This gear turns a servo's output shaft through 95 degrees each way from neutral, driven by a hardened pinion of 12 teeth, module 0.7, 20 degrees and profile shift 0.3 at 16.48 mm between centres, in a room 26 mm wide; from its underside, another wheel begins 5.8 mm up. It is pressed onto a brass shaft with a knurled 10.08 mm seat flattened 4.22 mm from the axis, and carries a 3 mm hardened stop pin 8.5 mm from the axis, opposite the pinion at neutral. Stall brings 3.3 N m, or 390 N on the stop pin about 2 mm above the gear; 20,000 a year.

The pinion and centre distance fix 35 teeth, which measure 25.5 mm over the tips and just clear the walls. The tooth force is 3,300 / 12.25 = 270 N. Hard flanks are needed, so the gear is C45 steel, turned, broached, and hobbed on its finished bore.

It only swings, so only the teeth that come into mesh are induction-hardened. The rim beside the stop pin stays tough, which matters because just 1.2 mm of metal lies between pin hole and tooth roots.

The D-shaped bore has its flat on the same side as the pin. This leaves 2.8 mm between flat and hole, where a full circle would leave 2 mm. The flat also sets the stop's angle to the shaft without a fixture.

The pin's hole is 2.98 mm, for a light press, and runs through the full 5 mm to support the pin against tilting. A lead-in on the underside starts the shaft's seat.

The model, in FreeCAD:

```python
"""Output gear. z = 0 is its underside; the flat in its bore faces the stop pin."""

import math
import FreeCAD as App
import Part
from FreeCAD import Vector

LEAD_IN = 0.3
LAST_SHIFT = 0.3
BACKLASH = 0.02


class Gear:
    def __init__(self, module, teeth, shift, backlash=BACKLASH, pressure=20):
        self.module = module
        self.teeth = teeth
        self.shift = shift
        self.backlash = backlash
        self.pressure = pressure


OUTPUT_WHEEL = Gear(0.7, 35, -LAST_SHIFT)
FACE_4 = 5
EDGE = 0.2
PIN_PRESS = 0.02  # interference of the stop pin
PIN_D = 3
SEAT_D = 10
SEAT_FLAT = 4.2
STOP_R = 8.5


def socket(diameter, depth):
    """A blind hole with a lead-in, from z = 0 upward."""
    lead_in = Part.makeCone(diameter / 2 + LEAD_IN, diameter / 2, LEAD_IN)
    return lead_in.fuse(Part.makeCylinder(diameter / 2, depth - LEAD_IN, Vector(0, 0, LEAD_IN)))


def d_section(diameter, flat, z=0.0):
    """A circle at height z with a flat toward -y, that far from the axis."""
    x = math.sqrt((diameter / 2) ** 2 - flat ** 2)
    right, left = Vector(x, -flat, z), Vector(-x, -flat, z)
    arc = Part.Arc(right, Vector(0, diameter / 2, z), left).toShape()
    return Part.Face(Part.Wire([arc, Part.LineSegment(left, right).toShape()]))


def tip_d(gear):
    return gear.module * (gear.teeth + 2 + 2 * gear.shift)


def root_d(gear):
    return gear.module * (gear.teeth - 2.5 + 2 * gear.shift)


def flanks(gear):
    """Each involute tooth's two flanks as points from root to tip; the first tooth points along +x."""
    angle = math.radians(gear.pressure)
    base = gear.module * gear.teeth * math.cos(angle) / 2
    involute = lambda a: math.tan(a) - a
    half = lambda r: (math.pi / 2 + 2 * gear.shift * math.tan(angle) - gear.backlash / gear.module) / gear.teeth + involute(angle) - involute(math.acos(min(base / r, 1)))
    root = root_d(gear) / 2
    foot = root + 0.4 * gear.module
    rounding = [(root, 0.28 * gear.module), (root + 0.12 * gear.module, 0.12 * gear.module)]  # the root's fillet: radius, and width added
    flank = [(r, half(r) + more / r) for r, more in rounding + [(foot + (tip_d(gear) / 2 - foot) * k / 3, 0) for k in range(4)]]
    at = lambda r, a: Vector(r * math.cos(a), r * math.sin(a), 0)
    return [[[at(r, math.tau * k / gear.teeth + side * a) for r, a in flank] for side in (-1, 1)] for k in range(gear.teeth)]


def toothed(gear, z=0.0):
    """A gear's outline at height z."""
    teeth = flanks(gear)
    edges = []
    for (rising, falling), (following, _) in zip(teeth, teeth[1:] + teeth[:1]):
        sides = []
        for points in (rising, falling[::-1]):
            curve = Part.BSplineCurve()
            curve.interpolate(points)
            sides.append(curve.toShape())
        arcs = []
        for a, b in ((rising[-1], falling[-1]), (falling[0], following[0])):
            arcs.append(Part.Arc(a, (a + b).normalize() * a.Length, b).toShape())
        edges += [sides[0], arcs[0], sides[1], arcs[1]]
    return Part.Face(Part.Wire(edges)).translated(Vector(0, 0, z))


gear = toothed(OUTPUT_WHEEL).extrude(Vector(0, 0, FACE_4))
gear = gear.cut(d_section(SEAT_D, SEAT_FLAT).extrude(Vector(0, 0, FACE_4)))
gear = gear.cut(Part.makeCone(SEAT_D / 2 + LEAD_IN, SEAT_FLAT - EDGE, SEAT_D / 2 + LEAD_IN - SEAT_FLAT + EDGE))
gear = gear.cut(socket(PIN_D - PIN_PRESS, FACE_4).translated(Vector(0, -STOP_R, 0)))

result = gear
Part.show(result)
```
